A screw jack tilts a turntable. It pivots between two upright plates on the table's base, and its thrust tries to push them over. This part braces one upright against the table's cross beam.

Measured from the jack's pivot axis toward the beam, and upward from the base plate:
- The upright is a 25 mm plate standing on the base, 196 mm wide at its foot and centred under the pivot. Its inner face is free for joining.
- The beam's flat face is at 461.5 mm and rises 255 mm.
- The pivot is 505 mm up. Peak thrust on one upright is 12.5 kN, level, along the line to the beam.
- The jack's drive swings overhead: stay below 160 mm.

All neighbours are weldable steel, painted together. Quantity: 40 a year.

The thrust acts high up, so what arrives at the base is mainly a moment: 12.5 kN × 505 mm = 6.3 kN m. A plain flat bar on edge takes it well. At 150 mm deep and 25 mm thick it would see 67 MPa even if it carried the whole moment alone, and S235 allows that easily. The depth leaves 10 mm under the swinging drive.

The bar is 519.5 mm long. It butts against the beam's face and runs 58 mm past the pivot axis along the upright's inner face. That overlap gives long fillet welds instead of one short butt joint, and the lower edge is welded to the base plate too.

It is a rectangle with no holes, laser-cut from the same 25 mm thickness as the upright.

CAD program (CadQuery, mm):

```python
"""Side bar, drawn lying flat: x runs toward the beam, with the pivot axis at x = 290, and y runs up, with the top of the base plate at y = 40."""

import cadquery as cq

RAIL_HEIGHT = 180
FOOT_THICKNESS = 10
DECK_Z = FOOT_THICKNESS + RAIL_HEIGHT
BEARER_THICKNESS = 20
TABLE_X = 878
BED_THICKNESS = 20
BED_TOP = BEARER_THICKNESS + BED_THICKNESS
STAND_SCREW_X = 114
WEB_THICKNESS = 25
JACK_X = 290
SUPPORT_THICKNESS = 25
SUPPORT_HEAD = 58


def make_side_bar():
    start, end = JACK_X - SUPPORT_HEAD, TABLE_X - STAND_SCREW_X - WEB_THICKNESS / 2  # ties a jack support to the cross beam
    return (
        cq.Workplane("XY", origin=(start, BED_TOP, 0))
        .box(end - start, DECK_Z - BED_TOP, SUPPORT_THICKNESS, centered=False)
    )


result = make_side_bar()
```
